Design the upper cover that keeps rain and sun off a drone's centre frame, in air up to 45 °C. The datum is the level seam with the lower shell, whose outline is 482 × 460 mm and alike at both ends. Its corners, rounded to 5 mm, lie 241, 221, 177, 78 and 44 mm fore and aft of the centre and, in the same order, 36, 77, 153, 178 and 230 mm to each side. That shell's 8 mm lip stands 1.2 mm inside the outline. It has M3 threads 4 mm above the seam at nose, tail and the middle of four sides, and a 6 mm notch at the nose, 20 mm to the right of centre looking forward, because the cover must go on one way round only. Six arm seals need round openings of 60 mm, centred on the seam, in flats 230 mm from the centre at bearings of 30, 90, 150, 210, 270 and 330°. A camera and a lamp, each 15.4 × 12.4 mm, look out of the nose 32 mm up and 16 mm to each side. They share one case, which is glued inside the cover and lifts with it; its lead has slack enough for the plug to be pulled then. Screw heads inside reach 33 mm up. Two antennas, 315 mm to the sides with their undersides 124 mm up, must see over the cover. Yearly need: 1,000.

Sun and rain point to ASA, which weathers well. At 1,000 a year a mould is worth having, and it forms the lip's rebate and the windows in one shot. The walls are 2.3 mm thick at the sides, with 1° of draft, and 2.1 mm in the roof, measured straight up. Square to the skin, the roof thins to about 1.5 mm on the slopes of the shoulders and 1.4 mm where the spine widens.

The roof is arched, with a raised spine and shoulders whose creases stiffen the thin skin. Its crest stands 120 mm above the seam, just below the antennas.

At the seam the wall is rebated to a 1 mm skin that passes outside the lip with 0.2 mm of play. A 5 mm rib at the nose fits the lip's notch; turned end for end, the cover will not seat.

Each arm opening is half a circle, open at the seam, so the cover lifts straight off. The nose windows, 16 × 13 mm, lie across the mould's opening direction and need a slide. The six 3.4 mm screw holes are drilled afterwards.

CAD program (build123d, mm):

```python
"""Canopy."""

import functools
import math
from build123d import *

ARMS = (30, 90, 150, 210, 270, 330)     # bearing of each arm
DRAFT = 1
CLEAR = {3: 3.4, 4: 4.5, 5: 5.5}
SHELL_WALL, SHELL_CORNER = 2.3, 5
FACE_R, FACE_HALF = 230, 44             # the flat round each arm
NOSE, WAIST = (241, 36), (78, 178)
LIP_H = 8
LIP_OUT = 1
CANOPY_KEY, CANOPY_KEY_Y = 5, 20        # rib at the nose that lets the canopy on one way round only
PORT_D = 60
SIDE_SCREW_Z = 4
EYE, EYE_Y, EYE_Z = (16, 13), 16, 32    # windows of the pilot camera and its lamp
ROOF_FRONT = [(-250, 57, (62, 48), (76, 42), (138, 22), (156, 16), 10),
              (-215, 72, (64, 63), (78, 56), (139, 38), (157, 32), 26),
              (-170, 91, (66, 83), (80, 74), (140, 55), (158, 48), 41),
              (-120, 105, (66, 97), (80, 88), (140, 69), (158, 58), 51),
              (-70, 115, (66, 106), (80, 97), (140, 78), (158, 63), 56),
              (-15, 120, (66, 111), (80, 102), (140, 82), (158, 65), 57)]
ROOF_REAR = [(10, 120, (98, 104), (112, 93), (140, 82), (158, 65), 57),
             (65, 116, (94, 101), (108, 91), (140, 78), (158, 63), 56),
             (125, 103, (84, 89), (98, 80), (140, 66), (158, 56), 50),
             (185, 79, (70, 67), (84, 59), (140, 48), (158, 43), 37),
             (250, 46, (60, 39), (74, 33), (138, 23), (156, 18), 13)]
EAVES_Y, ROOF_WALL = 240, 2.1
UP = (Align.CENTER, Align.CENTER, Align.MIN)


def sin(angle):
    return math.sin(math.radians(angle))


def cos(angle):
    return math.cos(math.radians(angle))


def tan(angle):
    return math.tan(math.radians(angle))


def polar(bearing, r, across=0):
    """The plan point at r along a bearing and across it."""
    return r * cos(bearing) - across * sin(bearing), r * sin(bearing) + across * cos(bearing)


def fourfold(quarter):
    """The closed outline that has these corners in its first quarter."""
    half = [*quarter, *((-x, y) for x, y in reversed(quarter))]
    return [*half, *((-x, -y) for x, y in half)]


def inset(corners, by):
    """The corners of an anticlockwise outline with each side moved inward."""
    moved = []
    for before, here, after in zip(corners[-1:] + corners, corners, corners[1:] + corners[:1]):
        a, b = (Vector(here) - Vector(before)).normalized(), (Vector(after) - Vector(here)).normalized()
        shift = Vector(-a.Y - b.Y, a.X + b.X) * by / (1 + a.dot(b))
        moved.append((here[0] + shift.X, here[1] + shift.Y))
    return moved


def rounded(corners, radius, plane=Plane.XY):
    """A polygon with round corners."""
    with BuildSketch(plane) as outline:
        Polygon(*corners, align=None)
        fillet(outline.vertices(), radius)
    return outline.sketch


def tapered(corners, radius, levels):
    """A solid through the outline at each of the levels (height, inset)."""
    with BuildPart() as solid:
        loft([rounded(inset(corners, by), radius, Plane.XY.offset(z)) for z, by in levels], ruled=True)
    return solid.part


HULL = fourfold([NOSE, polar(ARMS[0], FACE_R, -FACE_HALF), polar(ARMS[0], FACE_R, FACE_HALF), WAIST, (FACE_HALF, FACE_R)])


def side_screws():
    """A plane, facing out, in the middle of the nose, the tail and each long side."""
    sides = [(Vector(HULL[k]), Vector(HULL[(k + 1) % len(HULL)])) for k in (2, 6, 9, 12, 16, 19)]
    return [Plane((a + b) / 2 + Vector(0, 0, SIDE_SCREW_Z), x_dir=b - a, z_dir=(b - a).cross(Vector(0, 0, 1))) for a, b in sides]


def roof_section(row, drop):
    x, crest, spine, spine_foot, shoulder, shoulder_foot, eaves = row
    left = [(-y, z - drop) for y, z in (spine, spine_foot, shoulder, shoulder_foot, (EAVES_Y, eaves))] + [(-EAVES_Y, -10)]
    right = [(-y, z) for y, z in left]
    with BuildSketch(Plane.YZ.offset(x)) as section:
        with BuildLine():
            ThreePointArc(left[0], (0, crest - drop), right[0])
            Polyline(*right, *reversed(left))
        make_face()
    return section.sketch


@functools.cache
def dome(wall=0.0):
    """All that lies under the canopy's outside, or so far inside it."""
    drop = wall * ROOF_WALL / SHELL_WALL
    with BuildPart() as solid:
        for rows in (ROOF_FRONT, [ROOF_FRONT[-1], ROOF_REAR[0]], ROOF_REAR):
            loft([roof_section(row, drop) for row in rows])
        add(tapered(HULL, SHELL_CORNER, [(0, wall), (130, wall + 130 * tan(DRAFT))]), mode=Mode.INTERSECT)
    return solid.part


def ports(d=PORT_D, length=30):
    """The six openings for the arms."""
    with BuildPart() as cutters:
        with PolarLocations(FACE_R - 15, len(ARMS), ARMS[0]):
            Cylinder(d / 2, length, rotation=(0, 90, 0), align=UP)
    return cutters.part


def eyes(depth=10, inside=5):
    """The two windows in the nose."""
    with BuildPart() as cutters:
        with BuildSketch(Plane.YZ.offset(EYE_Z * tan(DRAFT) + inside - NOSE[0])):
            with Locations((-EYE_Y, EYE_Z), (EYE_Y, EYE_Z)):
                RectangleRounded(*EYE, 2)
        extrude(amount=-depth, taper=-DRAFT)
    return cutters.part


def canopy_key(grow=0.0):
    """The room of the canopy's key, or of its notch in the lower shell's lip."""
    with BuildPart() as key:
        with BuildSketch():
            with Locations((-NOSE[0], CANOPY_KEY_Y)):
                Rectangle(10, CANOPY_KEY + 2 * grow)
        extrude(amount=LIP_H + 1, taper=-3)
    return key.part


@functools.cache
def canopy_moulding():
    with BuildPart() as canopy:
        add(dome())
        add(dome(SHELL_WALL), mode=Mode.SUBTRACT)
        with BuildPart(mode=Mode.SUBTRACT):  # rebate for the lip
            rebate = LIP_H + 0.3
            add(tapered(HULL, SHELL_CORNER, [(0, LIP_OUT), (rebate, LIP_OUT + rebate * tan(DRAFT))]))
            add(canopy_key(), mode=Mode.SUBTRACT)
        add(ports(), mode=Mode.SUBTRACT)
        add(eyes(), mode=Mode.SUBTRACT)
        with Locations((0, 0, ROOF_REAR[0][1] - 1)):  # pip where the sprue is cut
            Cone(3, 2.5, 1.35, align=UP)
    return canopy.part


with BuildPart() as canopy:
    add(canopy_moulding())
    with Locations(*side_screws()):
        Cylinder(CLEAR[3] / 2, 10, mode=Mode.SUBTRACT)

result = canopy.part
```
